This frame holds the drive and liquid end of a two-plunger solvent pump and stands it on the instrument's deck. Datum: camshaft axis and the drum's front face, which bolts to the frame's back; "ahead" is toward the user.

- Drum: 183 mm across, ten M5 threads on 83 mm radius at 0, 30, 65, 115, 150 and 180 degrees from the top, both sides; 5 mm dowels at 123 degrees.
- Front bearing: 32 × 9 mm, flush with the datum, 0.5 mm float ahead.
- Plunger guides: 32 mm, at 48 mm either side, 49 mm flanges seated 54 ahead; M3 screws 17.75 mm either side of each guide, 10.25 below.
- Front bar: back face 104 ahead, must touch only the pump heads. M6 screws at ±81.5, ±16, each pulling 3.3 kN; 5 mm dowels at ±82.
- Deck: 137 below; M6 at ±34, 36 ahead.

A box wall stands 110 to the right. Plungers push 330 N each. Make 300 yearly.

Plate, guide bosses, bar supports and foot have to keep their places under load, so they are one casting. At 300 a year that means sand-cast A356, with 2 degrees of draft and 3 mm root fillets, then machined on the seats.

A 12 mm round plate meets the drum and houses the bearing. Two ribs and two 59 mm bosses rise 46 mm from it; the bosses give the guides long bores and flange seats. The ribs run down to a 13 mm sole, with flats milled for the two deck screws.

Two arms reach to 103.5 mm, half a millimetre short of the bar, so its screws clamp the heads and not the arms. Each arm's end is about 14 × 50 mm. Less the screw and dowel holes that is some 630 mm², so two screws at 3.3 kN pull it to about 11 MPa. This pull runs through the arms' inner feet, where they rise from the top of the bosses, and a sharp inside corner there would be a place for cracks to start. So the feet have the same 3 mm fillet. It runs out at the arms' sides, and the arms' inner edges are square to let it; the cutter for the flange seats trims it clear of the guides. The arms reach 93 mm sideways, 17 mm clear of the box.

CAD program (CadQuery, mm):

```python
"""Frame. z = 0 is the plate's front face, 12 mm ahead of the datum; x points right, y up and z ahead, from the camshaft's axis."""

from math import cos, radians, sin, tan
import cadquery as cq

AXIS_H = 137
PLATE_D = 182
PLATE_T = 12
DRAFT = 2
CORNER_R = 4.5
ROOT_R = 3
RIB_H, RIB_IN, RIB_OUT, RIB_TOP, SOLE_T = 46, 50, 66, 61, 13
ARM_L, ARM_IN, ARM_OUT, ARM_H, BOSS_D, WEB_H, WELL_H, WELL_FLOOR = 91.5, 74, 93, 56, 59, 48, 33, 8
TAG_W, TAG_H, TAG_Y, TAG_T = 56, 15, 67, 1
SOLE_BOLT_X, SOLE_BOLT_Z, SOLE_PAD_T, SOLE_PAD_W, SOLE_PAD_Z, SOLE_PAD_R = 34, 24, 13.5, 26, 12, 6
HEAD_X, BOLT_R, BOLT_SINK, DOWEL_D = 48, 83, 5, 5
HEADS = [(-HEAD_X, 0), (HEAD_X, 0)]
DRUM_BOLTS = [(BOLT_R * sin(radians(a)), BOLT_R * cos(radians(a))) for a in (0, 30, 65, 115, 150, 180, -150, -115, -65, -30)]
DOWELS = [(s * BOLT_R * sin(radians(57)), -s * BOLT_R * cos(radians(57))) for s in (-1, 1)]
BAR_BOLTS = [(x, y) for x in (-81.5, 81.5) for y in (-16, 16)]
PILOTS = [(-82, 0), (82, 0)]
PILOT_D = 5
PILOT_SINK = 20
GUIDE_BOLT_R, GUIDE_BOLT_DIP = 20.5, 30  # both screws lie below the plunger, clear of the arm, so a guide fits only one way up, with the hole that drains leaks in its underside
GUIDE_HOLES = [(s * GUIDE_BOLT_R * cos(radians(GUIDE_BOLT_DIP)), -GUIDE_BOLT_R * sin(radians(GUIDE_BOLT_DIP))) for s in (-1, 1)]
GUIDE_BOLTS = [(x + dx, y + dy) for x, y in HEADS for dx, dy in GUIDE_HOLES]
END_FLOAT = 0.5  # ahead of the front bearing; the plungers' return springs hold the camshaft back against its rear bearing, in the drum
FRONT_BEARING = (15, 32, 9, 20.4)
GUIDE_FLANGE_D, GUIDE_SEAT = 49, 42
GUIDE_D = 32
CLEAR = {3: 3.4, 4: 4.5, 5: 5.5, 6: 6.6}  # holes for screws
TIGHT = 0.025
BEARING_FIT = 0.01


def barrel(points, d, z0, z1):
    """A cylinder along z from z0 to z1, at each point."""
    return cq.Workplane(origin=(0, 0, z0)).pushPoints(points).circle(d / 2).extrude(z1 - z0)


def tapped(points, z, d, depth):
    """A blind tapped hole, down from z at each point."""
    return barrel(points, d, z - depth, z).union(barrel(points, 0.8 * d + 0.1, z - depth - 0.6 * d, z))


def pocket(sketch, depth):
    """A drafted pocket, down from the top of the ribs."""
    return (
        cq.Workplane().placeSketch(sketch).extrude(depth, taper=DRAFT)
        .mirror("XY").translate((0, 0, RIB_H))
    )


def rounded(points, w, h, r):
    """A rectangle with rounded corners, at each point."""
    return cq.Sketch().push(points).rect(w, h).reset().vertices().fillet(r).reset()


def frame_casting(stock=0):
    """The frame as cast, with stock on its back, its sole and the arms' ends."""
    lean, sole = tan(radians(DRAFT)), -AXIS_H - 2 * stock - 3 * (stock == 0)
    walls = (
        cq.Sketch()
        .push([(0, (WEB_H / 2 + sole) / 2)])
        .rect(2 * RIB_OUT, WEB_H / 2 - sole)
        .reset()
        .push([(s * (RIB_OUT + RIB_IN - 1.5) / 2, RIB_TOP / 2) for s in (-1, 1)])
        .rect(RIB_OUT - RIB_IN + 1.5, RIB_TOP)
        .reset()
        .push([(s * (ARM_OUT + RIB_IN) / 2, 0) for s in (-1, 1)])
        .rect(ARM_OUT - RIB_IN, ARM_H)
        .reset()
        .push(HEADS)
        .circle(BOSS_D / 2)
        .reset()
        .clean()
        .vertices("not <Y")
        .fillet(CORNER_R)
        .reset()
    )
    bay = (
        cq.Sketch()
        .push([(0, (SOLE_T - AXIS_H - WEB_H / 2 + 1.5) / 2)])
        .rect(2 * RIB_IN, AXIS_H - SOLE_T - WEB_H / 2 + 1.5)
        .reset()
        .push(HEADS)
        .circle(BOSS_D / 2 - RIB_H * lean, mode="s")
        .reset()
        .clean()
        .vertices()
        .fillet(CORNER_R + 1)
        .reset()
    )
    well = (
        cq.Sketch()
        .rect(2 * HEAD_X, WELL_H)
        .push(HEADS)
        .circle(BOSS_D / 2 - RIB_H * lean, mode="s")
        .reset()
        .clean()
        .vertices(">Y or <Y")
        .fillet(CORNER_R + 1)
        .reset()
    )
    back = PLATE_T + stock
    frame = (
        cq.Workplane(origin=(0, 0, -back))
        .rect(2 * PLATE_D, 2 * PLATE_D)
        .extrude(back)
        .union(cq.Workplane().placeSketch(walls).extrude(RIB_H, taper=DRAFT))
        .cut(pocket(bay, RIB_H))
        .cut(pocket(well, RIB_H - WELL_FLOOR))
    )
    # the roots of the walls, on the plate and on the well's floor
    frame = frame.edges(
        cq.selectors.BoxSelector(
            (1 - PLATE_D, 1 - PLATE_D, -1), (PLATE_D - 1, PLATE_D - 1, WELL_FLOOR + 1), boundingbox=True
        )
    ).fillet(ROOT_R)

    rim = walls.wires().val().offset2D(back * lean, "intersection")[0]
    outline = cq.Sketch().circle(PLATE_D / 2).face(rim).clean()
    frame = frame.intersect(
        cq.Workplane(origin=(0, 0, -back)).placeSketch(outline).extrude(back + RIB_H, taper=DRAFT)
    )

    # the arms, too thick on the inside until the gap between them is cut
    width = ARM_OUT - RIB_H * lean - ARM_IN + 2 * ROOT_R
    arms = rounded(
        [(s * (ARM_OUT - RIB_H * lean - width / 2), 0) for s in (-1, 1)],
        width, ARM_H - 2 * RIB_H * lean, CORNER_R - RIB_H * lean,
    )
    frame = frame.union(
        cq.Workplane(origin=(0, 0, RIB_H)).placeSketch(arms).extrude(ARM_L - RIB_H + stock, taper=DRAFT)
    )

    # the gap's rounded lower edges leave the roots of the arms, on the top of the bosses
    gap = (
        cq.Workplane("XZ", origin=(0, PLATE_D, 0))
        .polyline([
            (-ARM_IN, RIB_H), (ARM_IN, RIB_H),
            (ARM_IN + PLATE_D * lean, RIB_H + PLATE_D), (-ARM_IN - PLATE_D * lean, RIB_H + PLATE_D),
        ])
        .close()
        .extrude(2 * PLATE_D)
        .faces("<Z")
        .edges("|Y")
        .fillet(ROOT_R)
    )
    frame = frame.cut(gap)

    # pad for the pattern number
    tag = cq.Sketch().push([(0, TAG_Y)]).rect(TAG_W, TAG_H).reset().vertices().chamfer(4).reset()
    return frame.union(cq.Workplane().placeSketch(tag).extrude(TAG_T, taper=20))


frame = (
    frame_casting()
    .cut(cq.Workplane("XZ", origin=(0, -AXIS_H, 0)).rect(2 * PLATE_D, 2 * PLATE_D).extrude(PLATE_D))
    .cut(barrel(HEADS, GUIDE_D, -PLATE_T, RIB_H))
    .cut(barrel(HEADS, GUIDE_FLANGE_D + 1, GUIDE_SEAT, RIB_H + 1))
    .cut(barrel([(0, 0)], FRONT_BEARING[1] + BEARING_FIT, -PLATE_T, FRONT_BEARING[2] - PLATE_T + END_FLOAT))
    .cut(barrel([(0, 0)], FRONT_BEARING[1] - 5, -PLATE_T, FRONT_BEARING[2] - PLATE_T + 1.5))
    .cut(barrel(DRUM_BOLTS, CLEAR[5], -PLATE_T, 0))
    .cut(barrel(DRUM_BOLTS, 10, -BOLT_SINK, ROOT_R))
    .cut(barrel(DOWELS, DOWEL_D - TIGHT, -PLATE_T, ROOT_R))
    .cut(tapped(BAR_BOLTS, ARM_L, 6, 15))
    .cut(barrel(PILOTS, PILOT_D - TIGHT, ARM_L - PILOT_SINK - 0.5, ARM_L))
    .cut(barrel(PILOTS, PILOT_D - 0.2, ARM_L - PILOT_SINK - 1.5, ARM_L))
    .cut(tapped(GUIDE_BOLTS, GUIDE_SEAT, 3, 8))
)

# flats under the washers
pads = rounded(
    [(s * SOLE_BOLT_X, SOLE_PAD_T - AXIS_H + SOLE_PAD_R + 1) for s in (-1, 1)],
    SOLE_PAD_W, 2 * SOLE_PAD_R + 2, SOLE_PAD_R,
)
frame = frame.cut(cq.Workplane(origin=(0, 0, SOLE_PAD_Z)).placeSketch(pads).extrude(RIB_H))
frame = frame.cut(
    cq.Workplane("XZ", origin=(0, -AXIS_H, 0))
    .pushPoints([(s * SOLE_BOLT_X, SOLE_BOLT_Z) for s in (-1, 1)])
    .circle(CLEAR[6] / 2)
    .extrude(-(SOLE_T + 3))
)

result = frame
```
